A sprung contact strip needs a pin that guides it and limits how far it can follow a departing fuse cap. The cutout lives outdoors, in rain and frost.

Take the back of the strip as datum. There the strip is 1.5 mm thick with a 4.2 mm hole, and the pin is fixed in it for good. In front of the hole is a socket with a 9 mm floor, and the cap's flat tip comes to 2 mm above that floor. Nothing may touch the tip.

Behind the strip the pin runs through the middle of a coil spring, 18.6 mm inside, and through a 7 mm hole in a galvanised housing. With the fuse closed, the far side of that hole is 26 mm from the datum. It lies at the bottom of a recess 12 mm across. The contact must be stopped after moving 4.5 mm forward, against 42 N from the spring. It tilts up to 3.6° on the way. Quantity: 20,000 a year.

The length between shoulder and head sets the travel: 26 + 4.5 = 30.5 mm. Both ends are therefore plain steps on one shank, which a cold header forms quickly from stainless 304 wire. Stainless needs no coating to wear off in the sliding hole.

The shank is 6 mm, which leaves 0.5 mm all round in the 7 mm hole for the contact's tilt. The head is 10 mm across and 2 thick. It fits the 12 mm recess, and still overlaps the hole's edge by 1 mm when the pin lies fully to one side.

At the other end a 4 mm neck passes through the strip, and the 6 mm shank makes a shoulder against its back. The neck is riveted over to 6 mm across and 1.2 high, so it stays 0.8 mm below the cap's tip. The spring's 42 N puts only 42/12.6 = 3 MPa in the neck.

The model, in FreeCAD:

```python
"""Guide pin."""

import FreeCAD as App
import Part
from FreeCAD import Vector

INSERT_X = 163
INSERT_T = 8
SHOULDER_X = -113
NECK_L = 13
BUTTON_T = 2.5
CAP_CROWN = 5
CAP_X = SHOULDER_X - NECK_L - BUTTON_T - CAP_CROWN
HOOD_T = 2.5
STRIP_T = 1.5
HOOD_IN = -INSERT_T / 2
HOOD_OUT = HOOD_IN - HOOD_T
SOCKET_H = 4.5
CAP_GAP = 1
PAD_X = CAP_X + INSERT_X - CAP_GAP - STRIP_T  # the contact's back, under its spring
SEAT_H = 3
GUIDE_D = 6
GUIDE_HEAD = 10
TENON_D = 4
FOLLOW = 4.5
GUIDE_L = PAD_X - SOCKET_H - (HOOD_OUT + SEAT_H) + FOLLOW
GUIDE_HEAD_T, SET_D, SET_T = 2, 6, 1.2  # the guide pin's head and riveted end

pin = Part.makeCylinder(GUIDE_D / 2, GUIDE_L)
head = Part.makeCylinder(GUIDE_HEAD / 2, GUIDE_HEAD_T, Vector(0, 0, GUIDE_L))
tenon = Part.makeCylinder(TENON_D / 2, STRIP_T, Vector(0, 0, -STRIP_T))
rivet = Part.makeCylinder(SET_D / 2, SET_T, Vector(0, 0, -STRIP_T - SET_T))
pin = pin.multiFuse([head, tenon, rivet]).removeSplitter()

result = pin
Part.show(result)
```
